Two landing legs of a spraying drone must be tied together, 211 mm above the floor, so that they don't spread. At that height their centre lines are 407 mm apart; each leg is a 28 mm tube leaning 6° inward at the top. A clamp on each leg reaches 58 mm inward from the leg's centre line and holds the tie with an M4 cross bolt at 48 mm.

At the rear, the tie also carries a 330 g radar, whose two saddles are made for an 18 mm round and sit 66 mm to one side of the middle and 86 mm to the other. A sideways hard landing loads the tie with about 650 N along its length. It is exposed to spray and washing. Each drone has two, so 40,000 a year.

The radar's saddles settle the outside: a round of 18 mm. A solid bar would be three times heavier than needed, so I take tube with a 1.5 mm wall in 6063-T6, coated against the spray.

The load is light for it. With the cross bolt's holes taken out, 64 mm² is left, and 650 N gives 10 MPa. The bolt bears on two walls: 650 / (2 × 4 × 1.5) = 54 MPa, which the alloy also bears easily.

I saw it to 376 mm. The ends then stop just short of the leaning legs and fill almost the whole reach of the clamps. One 4.5 mm hole goes straight through near each end, 311 mm apart. Both ends are alike and the tube is symmetrical, so the same piece serves front and rear and can't be fitted the wrong way round.

The part in build123d (millimetres):

```python
"""Crossbar, drawn about its own middle: x runs along it, z along the cross bolts, which lie roughly fore and aft on the drone."""

from math import atan2, degrees
from build123d import *

Z = Vector(0, 0, 1)
SIDES = (1, -1)  # left, right
CLEAR = {3: 3.4, 4: 4.5, 5: 5.5, 6: 6.6, 8: 8.5}  # clearance holes
PITCH = {3: 0.5, 4: 0.7, 5: 0.8, 6: 1, 8: 1.25, 12: 1.75, 14: 1}  # M14 is fine
HOOP_D, HOOP_WALL, HOOP_X, HOOP_LEAN = 28, 1.5, 225, 6.2
HOOP_PATH = [(-308, 428), (-365, 62), (-258, -17.8), (-102, 122), (154, 122), (272, -18.4), (394, 56), (290, 518)]
BAR_D = 18
BAR_Z = 211
TEE_PIN = 48


def outline(points, r=0):
    with BuildSketch() as sketch:
        area = sum(a[0] * b[1] - b[0] * a[1] for a, b in zip(points, [*points[1:], points[0]]))
        Polygon(*(points if area > 0 else points[::-1]), align=None)
        if r:
            fillet(sketch.vertices(), r)
    return sketch.sketch.face()


def spun(profile):
    """A solid of revolution about z from (r, z) corners."""
    return Solid.revolve(Plane.XZ * outline(profile), 360, Axis.Z)


def seated(at, out=Z):
    """The place of a screw or nut that bears at this point and stands out that way."""
    return Plane(Vector(at), z_dir=Vector(out)).location


def point(place, *at):
    return (place * Pos(*at)).position


def way(place, direction):
    return point(place, Vector(direction)) - place.position


def hole(at, along, d, depth, thread=0, ream=False):
    """A hole drilled to depth at its tip; with thread, tapped so deep at size d."""
    return dict(at=Vector(at), along=Vector(along).normalized(), d=d, depth=depth, thread=thread, ream=ream)


def drilled(holes):
    """What the holes take away. Threads are plain, at their major diameter."""
    cuts = []
    for h in holes:
        r = (round(h["d"] - PITCH[h["d"]], 1) if h["thread"] else h["d"]) / 2
        mouth = [(h["d"] / 2, -0.6), (h["d"] / 2, h["thread"]), (r, h["thread"])] if h["thread"] else [(r, -0.6)]
        cuts.append(seated(h["at"], h["along"]) * spun([(0, -0.6), *mouth, (r, h["depth"] - 0.6 * r), (0, h["depth"])]))
    return cuts


def cut(*shapes):
    add(list(shapes), mode=Mode.SUBTRACT)


def hoop_frame(side):
    """The hoop's plane is its yz plane."""
    return Pos(side * HOOP_X, 0, HOOP_D / 2) * Rot(0, -side * HOOP_LEAN, 0)


def leg_frame(end, side):
    """At the upper end of a leg, z up along it, x square to the hoop's plane."""
    top, knee = (HOOP_PATH[0], HOOP_PATH[1]) if end == "front" else (HOOP_PATH[-1], HOOP_PATH[-2])
    return hoop_frame(side) * Pos(0, *top) * Rot(-degrees(atan2(top[0] - knee[0], top[1] - knee[1])), 0, 0)


def bar_joint(end, side):
    """Where a crossbar's centre line meets the leg's."""
    leg = leg_frame(end, side)
    return point(leg, 0, 0, (BAR_Z - leg.position.Z) / way(leg, Z).Z)


BAR_X = bar_joint("front", 1).X
BAR_HALF = round(BAR_X - HOOP_D / 2 - 2)


def crossbar_holes():
    return [hole((side * (BAR_X - TEE_PIN), 0, BAR_D / 2), -Z, CLEAR[4], BAR_D + 3) for side in SIDES]


with BuildPart() as part:
    with BuildSketch(Plane.YZ):
        Circle(BAR_D / 2)
        Circle(BAR_D / 2 - HOOP_WALL, mode=Mode.SUBTRACT)
    extrude(amount=BAR_HALF, both=True)
    cut(*drilled(crossbar_holes()))

result = part.part
```
